Over the left end of a dicing saw's wet case, a fixed hood has to cover the edge of a sliding clear cover and keep spray in; 200 a year. With X from the machine's middle, Y from its front and Z from the floor, it joins a left wall at X -388.5 whose edge runs from Y 417 forward at Z 1221 to Y 100, slopes to Y 22 at Z 1070 and drops to a ledge at Z 920, with corner radii of 25 and 50, and it stands on a roof at Z 1208. The cover lies 7 mm inside that profile from X -284 rightward, with a tail at Z 1210 to 1214 reaching X -344; its track (Y 19 to 44, top Z 926) and guide (Y 398 to 416, top Z 1224.5) begin at X -292, a 6 mm lock bolt comes down at X -274, Y 318, and a console hangs at Z 1225.

The hood repeats the left wall's profile, so one folded strip of 304, 1.52 thick, closes top, slope and front without a seam. It is laser-cut, folded and passivated after welding.

Its free edge is at X -278. That laps the shut cover by 6 and stays 1 clear of the lock bolt; a wider hood would soon foul the bolt. Between hood and cover there is 5.5 all along the flats and about 3.8 at the upper bend, where the hood's radius is larger than the cover's. The pane therefore slides out without rubbing.

At the back the sheet turns down 13 to the roof. This closes the rear and leaves height for the cover's tail, which has 5.5 above it. The top stays 4 below the console.

Two notches, each 15 long, let in the ends of track and guide, with 1 to spare lengthwise.

CAD program (CadQuery, mm):

```python
"""Left hood."""

import cadquery as cq

SHEET = 1.52
LEDGE_Z = 920
WALL_Y = 417
CASE_X0 = -390
HOOD_X0 = CASE_X0 + SHEET
HOOD_X1 = -278
ROOF_Z = 1208
COVER_Y = 22
KNEE_Z = 1070
BROW_Y = 100
COVER_TOP = 1221
HOOD_RADII = (25, 50)  # outside, at the brow and the knee
TRACK_SPAN = (-292, 322)
TRACK_TOP = 926
GUIDE_YS = (398, 413)


def about(middle, half):
    return middle - half, middle + half


def block(xs, ys, zs):
    return cq.Workplane("XY", origin=(xs[0], ys[0], zs[0])).box(
        xs[1] - xs[0], ys[1] - ys[0], zs[1] - zs[0], centered=False
    )


# The sloped section, rounded at the brow, the knee and the back
hood = (
    cq.Workplane("YZ", origin=(HOOD_X0, 0, 0))
    .polyline([
        (COVER_Y, LEDGE_Z),
        (WALL_Y, LEDGE_Z),
        (WALL_Y, COVER_TOP),
        (BROW_Y, COVER_TOP),
        (COVER_Y, KNEE_Z),
    ])
    .close()
    .extrude(HOOD_X1 - HOOD_X0)
)
hood = hood.edges("|X and >Z").edges("<Y").fillet(HOOD_RADII[0])
hood = hood.edges("|X and <Y").edges(">Z").fillet(HOOD_RADII[1])
hood = hood.edges("|X and >Z").edges(">Y").fillet(2 * SHEET)

# Sheet, open at the bottom and both ends, with only a lip left at the back
hood = hood.faces("<Z or <X or >X").shell(-SHEET)
hood = hood.cut(block((HOOD_X0 - 1, HOOD_X1 + 1), (BROW_Y, WALL_Y + 1), (LEDGE_Z - 1, ROOF_Z)))

# Clearance at the ends of the guide and the track
hood = hood.cut(block((TRACK_SPAN[0] - 1, HOOD_X1), (GUIDE_YS[0] - 1, WALL_Y), (ROOF_Z, COVER_TOP)))
hood = hood.cut(block((TRACK_SPAN[0] - 1, HOOD_X1), about(COVER_Y, 3), (LEDGE_Z, TRACK_TOP + 0.5)))

result = hood
```
